To sit down, the wearer of a hydraulic knee presses a button. This part carries the push through the wall of the valve block and lifts a check valve's ball. Distances run outward from the check valve's end face.

- Ball: its surface lies 0.65 mm inside that face, behind a 3 mm seat bore that oil must still pass. It can lift 1.1 mm.
- Return spring: stands on the face, 6.5 mm outside, 4.9 mm inside, 9 mm long at rest.
- Block's bore: 7.2 mm up to 7.7 mm, then 8 mm up to 15.6 mm, then a lead-in cone that opens to 11.4 mm at the block's surface, at 17.3 mm.
- Outward stop: the underside of a screw head at 16 mm, 7.6 mm wide, its centre 7 mm to one side.
- Button: 5 mm shank with an M3 stud 5 mm long, its shoulder at 18.2 mm.
- Thumb force about 35 N; oil at 1 to 2.3 bar must stay in.

One turned piece in stainless 303 does the guiding, sealing and pushing. Loads are small, so it needs no hardening.

The head is 7.9 mm in diameter and 7 mm long, and slides in the 8 mm bore. Its groove, 6.3 mm at the root and 1.3 mm wide, takes a 1 mm O-ring squeezed to 0.85 mm. The head's inner edge meets the 7.2 mm step after 1.3 mm of travel.

Inside, a 4.5 mm guide centres the spring, then a cone leads to a 1.5 mm tip. The tip fills only a quarter of the 3 mm seat bore, so oil passes round it. At rest it stands 0.3 mm off the ball, which can therefore close. A full press lifts the ball 1 mm, just short of its own stop.

Outside, the stem narrows to 5 mm. The stop screw's head reaches to 3.2 mm from the axis, so it catches the plunger's head but clears the stem. An M3 thread, 6.5 mm deep, takes the button's stud.

The part in CadQuery (millimetres):

```python
"""Release plunger. z = 0 is the shoulder that its spring pushes on, at rest 9 mm outside the check valve's end face; z runs outward. A thumb opens the unloaded valve with 35 N; with the wearer's weight on the knee, the oil holds the ball down with 90 more."""

import math
import cadquery as cq

DRILL_POINT = 140
SMALL_GROOVE = 1.3


def tan(degrees):
    return math.tan(math.radians(degrees))


BODY_HALF = 18
SLIDE_PLAY = 0.1
NEEDLE_HEAD = (8, 5)
NEEDLE_RING = 3.9
KEEPER_SUNK = 1.3
CHECK_SEAT = (3, 1.5)
CHECK_BALL = 3.5
BALL_Z = CHECK_SEAT[1] + math.sqrt(CHECK_BALL**2 - CHECK_SEAT[0] ** 2) / 2
RELEASE_FACE = 0.7
RELEASE_GAP = 0.3
RELEASE_HEAD_L, RELEASE_GUIDE, RELEASE_TIP, RELEASE_STEM, RELEASE_THREAD = 7, (4.5, 4), 1.5, (5, 2.2), (3, 0.5, 6.5)
RELEASE_X = BODY_HALF - KEEPER_SUNK - RELEASE_HEAD_L


def spun(points):
    return cq.Workplane("XZ").polyline(points).close().revolve(360, (0, 0, 0), (0, 1, 0))


def band(inner, outer, z, width):
    """A groove or a plain ring, between two diameters."""
    return cq.Workplane("XY", origin=(0, 0, z)).circle(outer / 2).circle(inner / 2).extrude(width)


def tapped(d, pitch, depth, top):
    """What the tools take out of a stepped hole."""
    thread, drill = d / 2, round(d - pitch, 1) / 2
    bottom = top - depth - 3 * pitch
    return spun([(0, top), (thread, top), (thread, top - depth), (drill, top - depth), (drill, bottom),
                 (0, bottom - drill / tan(DRILL_POINT / 2))])


RELEASE_NOSE = RELEASE_X - RELEASE_FACE + BALL_Z - CHECK_BALL / 2 - RELEASE_GAP
RELEASE_END = RELEASE_HEAD_L + RELEASE_STEM[1]


def release_plunger_blank():
    r, guide, tip, stem = (NEEDLE_HEAD[0] - SLIDE_PLAY) / 2, RELEASE_GUIDE[0] / 2, RELEASE_TIP / 2, RELEASE_STEM[0] / 2
    blank = spun([(0, -RELEASE_NOSE), (tip, -RELEASE_NOSE), (tip, tip - guide - RELEASE_GUIDE[1]), (guide, -RELEASE_GUIDE[1]), (guide, 0), (r - 0.1, 0), (r, 0.1),
                  (r, RELEASE_HEAD_L), (stem, RELEASE_HEAD_L), (stem, RELEASE_END), (0, RELEASE_END)])
    return blank.cut(band(NEEDLE_HEAD[0] - 1.7, NEEDLE_HEAD[0], RELEASE_HEAD_L - NEEDLE_RING, SMALL_GROOVE))


result = release_plunger_blank().cut(tapped(*RELEASE_THREAD, RELEASE_END))
```
